The tray of a serving robot rests on its two hands. Please design the plate that spreads the left hand's support to the tray's frame, 150 a year.

Datum: the robot's centre line, level with the middle of the two studs. These M5 studs hang from the frame 196 mm out, 70 mm ahead and 70 mm behind, with nuts below the plate. A rubber washer, 20 mm across and 3 mm thick, lies on each between frame and plate, and nothing else may fill that gap.

The hand below has two M5 threads: 145.4 mm out and 26.5 mm ahead, 142.6 mm out and 44.3 mm ahead. With the whole load at the tray's left front corner, the front stud presses down with about 200 N. Guests can see and touch the plate; it gets wet.

Only 3 mm lies between plate and frame, so the hand's screws must end flush. I use countersunk M5 screws, and 4.76 mm sheet is deep enough for their 3.1 mm heads.

The front stud stands 59 mm from the nearest hand screw, so 200 N makes about 12 N m. Counting only a strip 80 mm wide, less the countersink, gives about 45 MPa. Aluminium 5052-H32 carries that easily and stands water without paint.

The plate runs from 128 to 214 mm out and is 180 mm long, which supports the full rubber washers. Inward it narrows to the hand, so little of it shows beside the palm. It is laser-cut, countersunk and tumbled, and its corners have 8 mm radii for the guests' hands.

The part in FreeCAD (millimetres):

```python
"""Hand plate left."""

import math
import FreeCAD as App
import Part
from FreeCAD import Vector

SIDES = (1, -1)  # left, right
CLEAR = {3: 3.4, 4: 4.5, 5: 5.5, 6: 6.6, 8: 9}  # clearance holes
PLATE = 3.04
THICK = 4.76
STOUT = 7.94
ARM_X = 197
PALM_Z = 1011
ELBOW, FORE_RISE, FORE_YAW = (ARM_X, -16, 884), 21, 9
PALM_SCREWS = (17, 35)
HAND_Y, STUD_X, STUD_Y = -315, 196, 70  # middle of the hand plates, and the studs about it
HAND_PLATE_X, HAND_PLATE_L = (128, 214), 180


def discs(d, places):
    """Circles for a pattern of holes."""
    return [Part.Face(Part.Wire(Part.makeCircle(d / 2, Vector(x, y, 0)))) for x, y in places]


FORE_FLAT = Vector(-math.sin(math.radians(FORE_YAW)), -math.cos(math.radians(FORE_YAW)), 0)
FORE_WAY = FORE_FLAT * math.cos(math.radians(FORE_RISE)) + Vector(0, 0, math.sin(math.radians(FORE_RISE)))
WRIST = Vector(*ELBOW) + FORE_WAY * ((PALM_Z - PLATE - STOUT / 2 - ELBOW[2]) / FORE_WAY.z)  # where the palm bracket turns level
PALM_HOLES = [WRIST + FORE_FLAT * d for d in PALM_SCREWS]
side = 1

inner, outer = HAND_PLATE_X
points = [(outer, HAND_PLATE_L / 2), (STUD_X - 18, HAND_PLATE_L / 2), (inner, 0), (inner, 20 - HAND_PLATE_L / 2), (STUD_X - 18, -HAND_PLATE_L / 2), (outer, -HAND_PLATE_L / 2)]
outline = Part.makePolygon([Vector(side * x, y, 0) for x, y in points + points[:1]])
plate = Part.Face(outline).extrude(Vector(0, 0, THICK))
plate = plate.makeFillet(8, [e for e in plate.Edges if e.BoundBox.ZLength > THICK / 2])

for disc in discs(CLEAR[5], [(side * STUD_X, v * STUD_Y) for v in SIDES]):
    plate = plate.cut(disc.extrude(Vector(0, 0, THICK)))

sink = 5.6 - CLEAR[5] / 2  # depth of the 90 degree countersink
for p in PALM_HOLES:
    x, y = side * p.x, p.y - HAND_Y
    plate = plate.cut(Part.makeCylinder(CLEAR[5] / 2, THICK, Vector(x, y, 0)))
    plate = plate.cut(Part.makeCone(CLEAR[5] / 2, 5.6, sink, Vector(x, y, THICK - sink)))

result = plate
Part.show(result)
```
